Where a servo motor's windings leave the stator, the coil heads of two phases lie in rings one inside the other, and an insulating barrier must part them against 300 V. From the motor's axis, the inner ring of heads ends at radius 65.6 mm and the next begins at 66.2 mm; along the axis both fill the space from 21 to 36 mm beyond the stack's end. The barrier goes on from the end, is varnished in place and sees about 130 °C, briefly 145 °C. One is needed at each end of the motor, 6,000 a year.

Only 0.6 mm lies between the two rings, and a closed hoop would have to match the pressed coils exactly. An open strip that laps over itself adapts to them.

PET film of 0.25 mm fits the gap even where it lies double: 0.5 mm of film and 0.05 mm between the layers reach radius 66.15 mm. It withstands 300 V easily, though 130 °C is the limit for lasting use.

The strip is 21 mm wide, so it stands 3 mm over both edges of the 15 mm heads and lengthens the path round them. It is about 427 mm long. Its ends lap by 12°, or nearly 14 mm, so no gap opens if the heads come out slightly large.

Three quarters of the turn lie directly on the inner heads. A short 0.3 mm step then lifts the rest over the start. A steel-rule die cuts the plain rectangle, and curling gives the form.

CAD program (CadQuery, mm):

```python
"""Inner phase barrier, round the motor's axis.

For the one at the motor's rear, z = 0 is the edge next to the stack, 18 mm beyond the stack's end.
"""

import cadquery as cq

HEAD_H = 15
BARRIER_T, BARRIER_OVER, BARRIER_LAP = 0.25, 3, 12  # it stands over both edges of the heads, and its ends lap by so many degrees
TIER_GAP = 2 * BARRIER_T + 0.1
HEAD_BORE, HEAD_W = 114, {"V": 8.6, "W": 8.9, "U": 6.9}  # each phase has its own tier of winding heads, from the inside out
HEAD_R = {phase: HEAD_BORE / 2 + sum(list(HEAD_W.values())[:k]) + k * TIER_GAP for k, phase in enumerate(HEAD_W)}

BARRIER_H, BARRIER_STEP = HEAD_H + 2 * BARRIER_OVER, BARRIER_T + 0.05
phase = "V"

inner = HEAD_R[phase] + HEAD_W[phase]
section = cq.Workplane("XZ").moveTo(inner, 0).rect(BARRIER_T, BARRIER_H, centered=False)
step = (
    cq.Workplane("XY")
    .box(BARRIER_STEP, BARRIER_T, BARRIER_H, centered=False)
    .translate((0, -inner - BARRIER_T, 0))
)
lap = (
    cq.Workplane("XZ")
    .moveTo(inner, 0)
    .rect(BARRIER_T, BARRIER_H, centered=False)
    .revolve(90 + BARRIER_LAP, (0, 0, 0), (0, 1, 0))
    .rotate((0, 0, 0), (0, 0, 1), 270)
    .translate((BARRIER_STEP, 0, 0))
)

result = section.revolve(270, (0, 0, 0), (0, 1, 0)).union(step).union(lap)
```
